Please design the sheet for the fixed half of a contactor's AC magnet. The finished stack is 14 mm thick and held by four 2 mm rivets.

Measure from the centre line and the back edge. The moving half has a 12 mm centre leg and outer legs from 18.5 to 26 mm on each side. It lands on our half 14.1 mm from the back. The coil former's rear flange starts at 7.0 mm and reaches 17.5 mm to each side.

A copper ring goes round part of each outer pole. Its inner bar lies from 20.3 to 21.8 mm, and its outer bar is squeezed in to 25.7 mm. Both bars lie 0.8 to 2.3 mm below the pole face.

Peak flux density in the centre leg is 1.3 T at 50 Hz. When the current stops, the magnet must let go under 19 N of spring force. We need 8.4 million sheets a year.

The flux alternates, so the sheet is 0.5 mm electrical steel M400-50A with an insulating phosphate coat. At 8.4 million a year it is blanked in a compound die. The poles are ground after riveting, so the program draws the sheet as blanked, with 0.2 mm of stock on all three: it is 14.3 mm high, and 14.1 mm once ground. A sheet blanked at 14.1 mm would leave nothing to grind: every 0.1 mm off the outer poles would also take 0.1 mm from the 0.15 mm gap at the centre leg. Grind 0.2 mm off all three poles, with a wheel stepped 0.15 mm for the centre leg.

It is an E, 52 mm wide. Half the centre leg's flux turns into each side of the yoke, so 6 mm would carry it at 1.3 T. The yoke is 7 mm, and beside a 2.1 mm rivet hole 4.9 mm remains: 1.3 x 6 / 4.9 = 1.6 T, still short of saturation.

The centre leg ends 0.15 mm below the outer poles. The closed magnet keeps that gap, so remanence can't hold it against the springs.

A slot 1.6 mm wide, and 2.3 mm deep once ground, takes the ring's inner bar. A groove 0.3 mm deep in the outer edge takes the staked bar.

The part in CadQuery (millimetres):

```python
"""Core lamination."""

import cadquery as cq

WALL = 1.6
RAIL_SEAT = 4.5
FLOOR = RAIL_SEAT + WALL
CUSHION_T = 2
SQUEEZE = 0.7
SHEET = 0.5
YOKE = 7
CENTRE_LEG = 12
OUTER_LEG_Y = (18.5, 26)
CORE_Z = FLOOR + CUSHION_T - SQUEEZE
POLE_Z = 21.5
RESIDUAL_GAP = 0.15
RIVET_D = 2
RIVETS_Y = (-21, -8, 8, 21)
RING_T, RING_Y, RING_DEPTH, RING_STAKE = 1.5, (21.8, OUTER_LEG_Y[1]), 2.3, 0.3


def rounded_pair(x, y, width, height, radius):
    """Two rounded blocks, centred at -x and x."""
    return (
        cq.Workplane("XY")
        .pushPoints([(side * x, y) for side in (-1, 1)])
        .rect(width, height)
        .extrude(SHEET)
        .edges("|Z")
        .fillet(radius)
    )


def make_e(height, corner):
    """An E on its back, with cut corners and rivet holes."""
    end, window = OUTER_LEG_Y[1], OUTER_LEG_Y[0] - CENTRE_LEG / 2
    return (
        cq.Workplane("XY")
        .polyline([(corner - end, 0), (end - corner, 0), (end, corner), (end, height), (-end, height), (-end, corner)])
        .close()
        .pushPoints([(y, YOKE / 2) for y in RIVETS_Y])
        .circle(RIVET_D / 2 + 0.05)
        .extrude(SHEET)
        .cut(rounded_pair((CENTRE_LEG + window) / 2, YOKE + height / 2, window, height, 0.3))
    )


stock = 0.2  # left on all three poles for grinding; 0 draws the sheet as ground

height = POLE_Z - CORE_Z
# The short centre leg leaves the residual gap; a slot and a groove take each shading ring
lamination = (
    make_e(height + stock, 1)
    .moveTo(0, height + stock)
    .rect(CENTRE_LEG + 2, 2 * RESIDUAL_GAP)
    .cutThruAll()
    .cut(rounded_pair(RING_Y[0] - RING_T / 2, height, RING_T + 0.1, 2 * RING_DEPTH, 0.1))
    .pushPoints([(side * RING_Y[1], height - RING_DEPTH + RING_T / 2) for side in (-1, 1)])
    .rect(2 * RING_STAKE, RING_T)
    .cutThruAll()
)

result = lamination
```
